- Two bearers stand between the cabinet floor of a laboratory shaker and the chamber floor above it, one in front of the drive and one behind. They also tie the cabinet to its plinth.
- Datum: the drive's vertical axis; y is the distance from it toward the bearer's own side.
- Cabinet floor: upper face at height 0. Chamber floor: underside at 100.4 mm, 1.5 mm sheet, with a hatch whose edge and rim reach y 136.5.
- Chamber walls: y 290 and x ±425.
- Pulley: turns between the floors within a radius of 127 mm.
- Plinth bolts: M8 from below at x -330, 0 and 330, y 198. Once the chamber floor is welded on, nobody can hold a nut.
- Load: 3 litres of spilt liquid, hands wiping the floor, and 145 N of shaking at 7 Hz.
- 800 a year.

The chamber floor needs support close to its hatch, but the bolts lie 60 mm further out. A Z-section links the two: its upper flange points inward and its lower flange outward. It is cut by laser and bent twice from 3.04 mm DC01 sheet, 100.4 mm high and 800 mm long.

The upper flange starts at y 137, just outside the hatch's rim, and is welded under the floor. From the web to the chamber wall the thin floor then spans only about 113 mm. The web's inner face is at y 173.5, so it clears the pulley by 46 mm.

The lower flange reaches y 215, with 17 mm beyond the bolts' centres. Its three 9 mm holes take M8 bolts, and its flat upper side has room for welded nuts, so the bolts are tightened from below alone. Even if one bearer took all 145 N of shaking, that is 48 N a bolt. The same piece, turned round, serves front and rear.

The model, in FreeCAD:

```python
"""Bearer. x and y count from the drive's axis, z from the ground: the cabinet floor's upper face, height 0 in the brief, is at z = 298.04."""

import FreeCAD as App
import Part
from FreeCAD import Vector

THIN = 1.52
THICK = 3.04
THICK_R = 3.5
CLEAR = {3: 3.4, 4: 4.5, 5: 5.5, 6: 6.6, 8: 9}
BOTTOM = 295
BAY_Z = BOTTOM + THICK
FLOOR_Z = 400
BEARER_L, BEARER_Y, BEARER_BOLTS = 800, (137, 175, 215), [(x, 198) for x in (-330, 0, 330)]


def fillet_along(shape, corners, radius):
    """Round the lengthwise edges that run through the given (y, z) corners."""
    middles = [Vector(0, y, z) for y, z in corners]
    edges = [e for e in shape.Edges if any(e.CenterOfMass.distanceToPoint(m) < 0.01 for m in middles)]
    return shape.makeFillet(radius, edges)


inner, web, outer = BEARER_Y
left, right = web - THICK / 2, web + THICK / 2
top = FLOOR_Z - THIN

profile = [
    (inner, top - THICK),
    (left, top - THICK),
    (left, BAY_Z),
    (outer, BAY_Z),
    (outer, BAY_Z + THICK),
    (right, BAY_Z + THICK),
    (right, top),
    (inner, top),
]
points = [Vector(-BEARER_L / 2, y, z) for y, z in profile]
bearer = Part.Face(Part.makePolygon(points + points[:1])).extrude(Vector(BEARER_L, 0, 0))
bearer = fillet_along(bearer, [(left, top - THICK), (right, BAY_Z + THICK)], THICK_R)
bearer = fillet_along(bearer, [(right, top), (left, BAY_Z)], THICK_R + THICK)

for x, y in BEARER_BOLTS:
    bearer = bearer.cut(Part.makeCylinder(CLEAR[8] / 2, THICK, Vector(x, y, BAY_Z)))

result = bearer
Part.show(result)
```
